Please design the coloured patch on the outside of a toy dog's right ear. Measure from the ear's pivot: x down, y aft, and height outward from the ear's seam, in mm.

The ear's outer shell is a smooth cushion with 1.8 walls. It spans y −14.5 to 24 at x 30, −18.5 to 22.5 at x 48 and −12 to 13 at x 66. Its crown is 11.5 high at x 30 and 48, and 7.5 at x 66. Two holes of 2.5 go through the wall, square to the seam, at (28, 3.5) and (45, 3.5). Behind them is free space.

The patch must stay on when a child pulls it outward with 30 N, and should give fingernails little to catch. The toy comes in two trim colours. 100,000 a year, used indoors.

What holds the patch is its bonded area, so it runs over more than half of the ear's length, from x 20.5 to about 67, in a curved outline of about 800 mm². Spread over that, 30 N is 0.04 MPa. Peeling from an edge is the real risk and has to be tested.

To give nails little to catch, the patch stands only 1.1 mm above the ear and follows its surface inside and out. The back leaves 0.04 mm for cement. The outline is a smooth curve, with one corner at the front near the tip.

Two 2.4 mm pegs reach 2 mm below the ear's surface, just through the wall. They set both place and angle, so the assembler needs no jig, and they stand square to the seam, which is also the way the mould opens.

The patch is ABS, injection moulded and sprayed, so both colours come from one tool. The gate is on the upper edge.

CAD program (build123d, mm):

```python
"""Right ear inlay. It is drawn with height along +Z and then mirrored: in the result, outward from the seam is -Z."""

import math
from bisect import bisect
from functools import cache
from itertools import accumulate
from build123d import *

DRAFT = 1
CEMENT = 0.04                               # bond line
PEG_D = 2.4                                 # locating pegs
INLAY_T = 1.1
EAR = [(-11.5, 1, 7, 2.5, 2), (-10.5, -5, 12.5, 6, 2.1), (-7, -10, 17.5, 9.5, 2.2), (1, -13, 22, 11.5, 2.3),
       (13, -13, 24, 11.8, 2.4), (30, -14.5, 24, 11.5, 2.4), (48, -18.5, 22.5, 11.5, 2.4), (58.5, -18, 19.5, 10.5, 2.3),
       (66, -12, 13, 7.5, 2.2), (68.8, -7, 7, 4.5, 2.1), (69.5, -2.5, 3, 2.4, 2)]      # down, front, back, thickness, fullness
EAR_BACK = 0.33
EAR_INLAY_POINT = (62, -14)                 # the inlay's outline runs from this point round to it again
EAR_INLAY = [(56, -10.5), (46, -8.6), (27, -7.2), (21.5, -3.5), (20.5, 3), (24, 9), (32, 10), (50, 8.5), (62, 7), (66.3, 2), (66.3, -7)]
EAR_INLAY_PEGS = [(28, 3.5), (45, 3.5)]


def tan(degrees):
    return math.tan(math.radians(degrees))


def post(at, d, z0, z1, draft=DRAFT):
    """A boss or a core pin: d across at z0, narrowing toward z1 (widening, with a negative draft)."""
    plane, h = Plane(origin=(*at, z0), x_dir=(1, 0, 0), z_dir=(0, 0, z1 - z0)), abs(z1 - z0)
    return Solid.make_cone(d / 2, d / 2 - h * tan(draft), h, plane) if draft else Solid.make_cylinder(d / 2, h, plane)


def section(x, y0, y1, z0, z1, n, mid, slope, half, rake):
    """The outline across X at x: y0 to y1 wide at height mid, z0 to z1 high; n: 2 an ellipse, 3 full. Its sides lean in by slope, its plane by rake."""
    y, wide, edges = (y0 + y1) / 2, (y1 - y0) / 2, []
    for high in (z1 - mid,) if half else (z1 - mid, z0 - mid):
        lean = min(slope * abs(high), 0.6 * wide)
        turns = [k * math.pi / 200 for k in range(201)]
        rise = [abs(math.sin(t)) ** (2 / n) if 0 < k < 200 else 0 for k, t in enumerate(turns)]
        fine = [(x - rake * high * r, y + (wide - lean * r) * math.copysign(abs(math.cos(t)) ** (2 / n), math.cos(t)), mid + high * r)
                for t, r in zip(turns, rise)]
        run = [0, *accumulate(math.dist(a, b) for a, b in zip(fine, fine[1:]))]
        spots = [(bisect(run, s := run[-1] * k / 12) - 1, s) for k in range(1, 12)]
        points = [Vector(fine[0]), *(Vector(fine[i]) + (Vector(fine[i + 1]) - Vector(fine[i])) * ((s - run[i]) / (run[i + 1] - run[i]))
                                     for i, s in spots), Vector(fine[-1])]
        ways = [Vector(-rake * way * high, -lean, way * high).normalized() * (run[-1] / 12) for way in (1, -1)]
        edges.append(Edge.make_spline(points, ways, parameters=list(range(13)), scale=False))
    return Wire(edges + [Edge.make_line(points[-1], points[0])] * half)


def even(rows, count):
    """Rows at even steps, on curves that pass through the given ones and never overshoot them."""
    steps = [math.hypot(b[0] - a[0], max(abs(v - u) for u, v in zip(a[1:5], b[1:5]))) for a, b in zip(rows, rows[1:])]
    rates = [[(v - u) / h for u, v in zip(a, b)] for a, b, h in zip(rows, rows[1:], steps)]
    slopes = [rates[0], *([2 * p * q / (p + q) if p * q > 0 else 0 for p, q in zip(a, b)] for a, b in zip(rates, rates[1:])), rates[-1]]
    out = []
    for i in range(count):
        s, k = i * sum(steps) / (count - 1), 0
        while k < len(steps) - 1 and s > steps[k]:
            s, k = s - steps[k], k + 1
        t, h = s / steps[k], steps[k]
        out.append([(1 + 2 * t) * (1 - t) ** 2 * a + t * (1 - t) ** 2 * h * p + t * t * (3 - 2 * t) * b + t * t * (t - 1) * h * q
                    for a, b, p, q in zip(rows[k], rows[k + 1], slopes[k], slopes[k + 1])])
    return out


def laid(rows, wall, count=24):
    """Even rows (x, y0, y1, z0, z1, n, mid) of the surface that lies wall inside the given one."""
    fine, sides = even(rows, 4 * count), []
    if not wall:
        return even(rows, count)
    for i in range(1, 5):
        line = []
        for k, r in enumerate(fine):
            a, b = fine[max(k - 1, 0)], fine[min(k + 1, len(fine) - 1)]
            slope, by = math.atan2(b[i] - a[i], b[0] - a[0]), wall if i % 2 else -wall
            x = r[0] - by * math.sin(slope)
            if not line or x > line[-1][0] + 1e-4:
                line.append((x, r[i] + by * math.cos(slope)))
        sides.append(line)
    x0, x1 = fine[0][0], fine[-1][0]
    start, end = max(x0 + wall, *(s[0][0] for s in sides)), min(x1 - wall, *(s[-1][0] for s in sides))
    out = []
    for r in fine:
        x, row = start + (r[0] - x0) * (end - start) / (x1 - x0), []
        for line in sides:
            k = min(max(bisect(line, (x,)), 1), len(line) - 1)
            (xa, a), (xb, b) = line[k - 1], line[k]
            row.append(a + (b - a) * (x - xa) / (xb - xa))
        if row[1] - row[0] > 1 and row[3] - row[2] > 0.6:
            out.append((x, *row, *r[5:]))
    return even(out, count)


def body(rows, wall=0.0, half=False, count=24, draft=1.5):
    """A smooth solid along X through the rows, or the one that lies wall inside it. A half one has draft toward +Z and reaches a little below its seam."""
    rows = laid(rows, wall, count)
    x0, x1 = rows[0][0], rows[-1][0]
    sections = []
    for k, r in enumerate(rows):
        a, b = rows[max(k - 1, 0)], rows[min(k + 1, len(rows) - 1)]
        steep = min(math.hypot(1, max(abs(b[1] - a[1]), abs(b[2] - a[2])) / (b[0] - a[0])), 4)
        slope, rake = tan(draft) * steep * half, tan(draft) * (2 * (r[0] - x0) / (x1 - x0) - 1) * half
        sections.append(section(*r[:6], r[6] - half * (0.5 + wall / 10), slope, half, rake))
    return Solid.make_loft(sections)


def flat_rows(rows, share=1.0):
    """Rows of (x, y0, y1, half thickness, fullness) about the seam plane Z = 0."""
    return [(x, y0, y1, -h * share, h * share, n, 0) for x, y0, y1, h, n in rows]


def depth(solid, at):
    """How high a solid reaches above a point of Z = 0."""
    return max(p.Z for p, _ in solid.find_intersection_points(Axis((*at, 0), (0, 0, 1))))


@cache
def ear_body(inner, wall):
    return body(flat_rows(EAR, EAR_BACK if inner else 1), wall, half=True)


@cache
def ear_inlay():
    with BuildPart() as inlay:
        with BuildSketch(Plane.XY.offset(1)):
            with BuildLine():
                Spline(EAR_INLAY_POINT, *EAR_INLAY[:5])
                Spline(*EAR_INLAY[4:], EAR_INLAY_POINT)
            make_face()
        extrude(amount=19, dir=(0, 0, 1))
        add(ear_body(False, -INLAY_T), mode=Mode.INTERSECT)
        add(Pos(0, 0, CEMENT) * ear_body(False, 0), mode=Mode.SUBTRACT)
        add([post(at, PEG_D, top - 2, top + 0.6, 0) for at in EAR_INLAY_PEGS for top in [depth(ear_body(False, 0), at)]])
    return inlay.part


part = ear_inlay()

with BuildPart() as other:
    add(part)
    mirror(about=Plane.XY, mode=Mode.REPLACE)

result = other.part
```
